Design the hinge pin for the knuckles of a robotic hand: five per hand, fifty a year. Distances count from the knuckle's mid-plane. Two cheeks stand from 7 to 9.4 mm on either side, each with a bronze bush of 3 mm bore that spans 6.6 to 8.8 mm. The finger's link sits on the pin between them and must turn with it; its M1.6 set screw is 2.35 mm from the mid-plane, on the sensor's side. A gear sleeve turns freely on the pin beside the link. On the sensor's side a 2 × 1 mm magnet ends 0.3 mm inside the cheek's outer face. Two gear wheels, 5.1 mm either side of the middle, each press on the pin with up to 350 N. A cord pulley on the sleeve, 1.2 mm from the middle, pulls the same way with 340 N, and the link pushes back with as much. The pin is pushed in from one side after the finger is in place.

The pin goes in from the sensor's side, where a head would keep the sensor off the cheek, so it is a plain shank of 2.97 mm with a chamfer to lead it in. With its magnet it is 18.2 mm long and stays 0.3 mm inside both cheeks.

Bending is greatest under the pulley. The bush on that side carries 428 N, so 428 N × 6.5 mm - 350 N × 3.9 mm = 1,420 Nmm, and a section modulus of 2.57 mm³ gives 550 MPa. Soft stainless would bend, and it would wear under the sleeve. Hardened and ground 420 has ample margin for both.

The flat is 2 mm wide and lies 1.2 mm from the axis. It fixes the link's angle to the magnet's, so the sensor reads the finger itself.

The steel stops 0.8 mm short of the magnet's face, because it would otherwise draw off the field.

CAD program (build123d, mm):

```python
"""Knuckle pin."""

import math
from collections import namedtuple
from build123d import *

Drive = namedtuple("Drive", "module worm_d thread neck_d neck journal_d seat_d thrust both_ways pin_d pin_x pin_r face tang tang_l tang_w motor_d motor_l wheel_w hexagon")
SMALL = Drive(module=0.5, worm_d=5.8, thread=3.5, neck_d=4.4, neck=5, journal_d=3, seat_d=8, thrust=3.5, both_ways=False, pin_d=1.5, pin_x=9.9, pin_r=2.5,
              face=11.5, tang=12.7, tang_l=2, tang_w=1.6, motor_d=10, motor_l=28, wheel_w=2.8, hexagon=5.5)
DIGIT_TEETH = 25
DIGIT_A = (SMALL.worm_d + SMALL.module * DIGIT_TEETH) / 2
RUN = 0.03
PIN_D, FLAT_X, FLAT_W = 3, 1.2, 2
BUSH_L = 2.4
BUSH_FLANGE_T = 0.4
MAGNET_D, MAGNET_T, MAGNET_GAP = 2, 1, 0.3
MAGNET_PROUD = 0.8  # the magnet stands clear of its steel pin, which would otherwise short its field
KNUCKLE_Z = 3
KNUCKLE_IN = 7
WORM_Y = 5.1
KNUCKLE_OUT = KNUCKLE_IN + BUSH_L
BOSS_R = 5.3
SPINE_LOW = BOSS_R - DIGIT_A
SPINE_TOP = SPINE_LOW + 3.5
ARM_TOP = -BOSS_R - DIGIT_A
ARM_LOW = ARM_TOP - 1.6
ARM_SEAT = ARM_TOP - 3.5
TONGUE = (SMALL.wheel_w / 2 - WORM_Y, -1)
PIP_IN = 5.6
PIP_OUT = PIP_IN + BUSH_L
FINGER_SET_Y = -3
CMC_X = 65
THUMB_SET_Y = 2.9
SWING_SET_X = 14.8
YOKE_FRONT = -1.9
YOKE_BACK = 4.9
SWING_WHEEL_X = 18
FRAME_TOP = KNUCKLE_Z + SPINE_LOW - BUSH_FLANGE_T - 0.1
BOX_HALF = SPINE_TOP + SMALL.wheel_w / 2 + KNUCKLE_Z - FRAME_TOP
BRACKET_T = 0.8
UP = (0, 0, 1)
DOWN = (0, 0, -1)
AHEAD = (1, 0, 0)
FAR = (0, 1, 0)


def outline(*corners):
    """A closed outline through corners (u, v), each rounded by a third number."""
    spots, path = [Vector(*c[:2]) for c in corners], []
    for k, corner in enumerate(corners):
        at = spots[k]
        a, b = (spots[k - 1] - at).normalized(), (spots[(k + 1) % len(spots)] - at).normalized()
        r, half = (corner[2] if len(corner) > 2 else 0), math.acos(max(-1, min(1, a.dot(b)))) / 2
        path.append([at + a * r / math.tan(half), at + (a + b).normalized() * (r / math.sin(half) - r), at + b * r / math.tan(half)] if r else [at])
    with BuildSketch(mode=Mode.PRIVATE) as sketch:
        with BuildLine():
            for before, corner in zip(path[-1:] + path, path):
                if (corner[0] - before[-1]).length > 1e-6:
                    Line(before[-1], corner[0])
                if len(corner) == 3:
                    ThreePointArc(*corner)
        make_face()
    return sketch.sketch


def oblong(u0, v0, u1, v1, r=0):
    return outline((u0, v0, r), (u1, v0, r), (u1, v1, r), (u0, v1, r))


def disc(d, u=0, v=0):
    with BuildSketch(mode=Mode.PRIVATE) as sketch:
        with Locations((u, v)):
            Circle(d / 2)
    return sketch.sketch


def pad(axis, start, end, *sketches, mode=Mode.ADD):
    """Extrudes sketches along an axis: drawn in (y, z) for "x", (x, z) for "y" and (x, y) for "z"."""
    plane, along = {"x": (Plane.YZ.offset(start), AHEAD), "y": (Plane.XZ.offset(-start), FAR), "z": (Plane.XY.offset(start), UP)}[axis]
    for sketch in sketches:
        extrude(plane * sketch, end - start, dir=along, mode=mode)


def pocket(axis, start, end, *sketches):
    pad(axis, start, end, *sketches, mode=Mode.SUBTRACT)


def through(axis, *sketches):
    pocket(axis, -200, 200, *sketches)


def hole(d, at, along, depth):
    extrude(Plane(at, z_dir=along) * disc(d), depth, dir=along, mode=Mode.SUBTRACT)


def turned(profile):
    """Revolves a profile of (radius, z) about z."""
    revolve(Plane.XZ * outline(*profile), Axis.Z)


def groove(r, low, high):
    revolve(Plane.XZ * oblong(r, low, r + 5, high), Axis.Z, mode=Mode.SUBTRACT)


SPREAD_PIN_OUT = SMALL.wheel_w / 2 + BOX_HALF + BRACKET_T - MAGNET_GAP
SWING_WALL = CMC_X + SWING_WHEEL_X + SMALL.wheel_w / 2 + BUSH_FLANGE_T + 0.1
PIN_LENGTHS = {"knuckle": 2 * (KNUCKLE_OUT - MAGNET_GAP), "finger": 2 * (PIP_OUT - MAGNET_GAP), "swing": 9,
               "spread": SPINE_TOP - ARM_SEAT + SPREAD_PIN_OUT,
               "thumb": YOKE_BACK - YOKE_FRONT + 2 * BUSH_L - MAGNET_GAP + 0.1}
PIN_LENGTHS["flanged"] = PIN_LENGTHS["spread"] + ARM_SEAT - ARM_LOW
PIN_FLATS = {"knuckle": KNUCKLE_OUT - MAGNET_GAP + sum(TONGUE) / 2, "finger": PIP_OUT - MAGNET_GAP + FINGER_SET_Y, "thumb": YOKE_BACK + BUSH_L - MAGNET_GAP - THUMB_SET_Y,
             "swing": SWING_WALL + BUSH_L - MAGNET_GAP - CMC_X - SWING_SET_X, **dict.fromkeys(("spread", "flanged"), SPREAD_PIN_OUT + (SPINE_TOP - SPINE_LOW) / 2)}
PIN_HEADS = {"thumb": [(2.8, 0), (2.8, 0.6), (1.6, 1.4)], "flanged": [(5, 0), (5, 2), (5.6, 2.6), (7.2, 2.6), (7.5, 2.9), (7.5, 4.1), (7.2, 4.4)]}
HEAD_GROOVE = (7, -PIN_LENGTHS["flanged"] - 3.8, -PIN_LENGTHS["flanged"] - 3.2)  # round the rim of the flanged pin


def pin_profile(kind):
    """The magnet's face stands at z = 0, the shank points to -z."""
    r, length = (PIN_D - RUN) / 2, PIN_LENGTHS[kind]
    end = [(r, -length)] + [(u, -length - v) for u, v in PIN_HEADS[kind]] if kind in PIN_HEADS else [(r, 0.3 - length), (r - 0.3, -length)]
    return [(0, -MAGNET_PROUD), (r - 0.15, -MAGNET_PROUD), (r, -MAGNET_PROUD - 0.3), *end, (0, end[-1][1])]


kind = "knuckle"

with BuildPart() as pin:
    turned(pin_profile(kind))
    if kind == "flanged":
        groove(*HEAD_GROOVE)
    hole(MAGNET_D + 0.05, (0, 0, 0), DOWN, MAGNET_T)
    through("y", oblong(FLAT_X, -PIN_FLATS[kind] - FLAT_W / 2, PIN_D, FLAT_W / 2 - PIN_FLATS[kind]))

result = pin.part
```
